Design the wiping blade at the back of a scrubber's squeegee. It is the last thing to wipe the floor, and what it misses stays wet.

It is clamped to the convex face of a steel rib: radius 625, heights 22 to 50 above the line of the blade's free edge, spanning 46.9° to each side of the middle. A flat beam closes the top at height 50. M5 screws hold blade and clamp strip at height 37, at 0°, ±13.5°, ±27° and ±40°. Small castors carry the squeegee so low that this line lies 4 mm below the floor, which presses the edge over.

The brushes ahead wet a path 750 wide; the blade should reach well past it, but the whole squeegee may not exceed 1000. Speed is 1.1 m/s over concrete and coated floors with grit, detergent and some oil. First fit is 400 a year, plus spares.

To dry the floor the edge must be unbroken and supple, so this is a plain strip of natural rubber, 3 mm thick, cut from sheet. It needs no mould: the strip is straight when flat and takes the bow's curve as it is screwed on.

It is 49.5 mm tall, which leaves 0.5 mm under the beam. The lower 22 mm are free and bend over by the 4 mm that the castors set.

The strip is about 1091 mm long. It passes the rib by 3° at each end, and its tips stand 961 mm apart, about 105 mm beyond the wetted path at each side. Seven 5.5 mm holes clear the M5 screws. Along the flat strip they lie at 0, ±148, ±295 and ±437 mm.

Natural rubber stands grit well but swells in oil. On oily floors it will need changing sooner, which seven screws make easy.

The model, in build123d:

```python
"""Rear blade, curved as fitted but not yet pressed over.

Origin: on the axis of the bow, level with the free edge. The middle of the bow is toward -y here; on the machine it is turned to the rear.
"""

import math
from build123d import *

UP = (0, 0, 1)
LEFT = (1, 0, 0)
BACK = (0, 1, 0)
CLEAR = {3: 3.4, 4: 4.5, 5: 5.5, 6: 6.6, 8: 9, 10: 11}  # clearance holes


def sin(degrees):
    return math.sin(math.radians(degrees))


def cos(degrees):
    return math.cos(math.radians(degrees))


def at(origin, axis=UP, x_dir=None):
    """A place whose z runs along the axis."""
    x_dir = x_dir or (BACK if abs(Vector(axis).normalized().X) > 0.999 else Vector(LEFT) - Vector(axis).normalized() * Vector(axis).normalized().X)
    return Plane(origin, x_dir, axis).location


def radial(radius, angle, z, lean=0):
    """A place on a round wall, at an angle from -y, with its z pointing out."""
    return Rot(0, 0, angle) * at((0, -radius, z), (0, -cos(lean), sin(lean)))


RIB_R = (655, 620)
BOW_ANGLE = (42.5, 46.9)
RIB_T = 5
BLADE_T = 3
BOW_Z = 50
BLADE_SCREWS = (-40, -27, -13.5, 0, 13.5, 27, 40)
BLADE_SCREW_Z = 37


def prism(face, plane, start, end):
    return Solid.extrude(plane.offset(start) * face, plane.z_dir * (end - start))


def rod(place, diameter, start, end):
    return Solid.make_cylinder(diameter / 2, end - start, Plane(place).offset(start))


def sector(inner, outer, half_angle):
    """A piece of a ring, even about -y."""
    arcs = [Edge.make_three_point_arc(*((r * sin(a), -r * cos(a)) for a in (-half_angle, 0, half_angle))) for r in (outer, inner)]
    return Face(Wire([arcs[0], Edge.make_line(arcs[0] @ 1, arcs[1] @ 1), arcs[1], Edge.make_line(arcs[1] @ 0, arcs[0] @ 0)]))


def bores(diameter, places, start, end):
    add([rod(place, diameter, start, end) for place in places], mode=Mode.SUBTRACT)


inner = RIB_R[1] + RIB_T
thickness = BLADE_T
low = 0
high = BOW_Z - 0.5
half_angle = BOW_ANGLE[1] + 3
angles = BLADE_SCREWS
z = BLADE_SCREW_Z
diameter = CLEAR[5]

with BuildPart() as strip:
    add(prism(sector(inner, inner + thickness, half_angle), Plane.XY, low, high))
    if angles:
        bores(diameter, [radial(inner, a, z) for a in angles], -1, thickness + 1)

result = strip.part
```
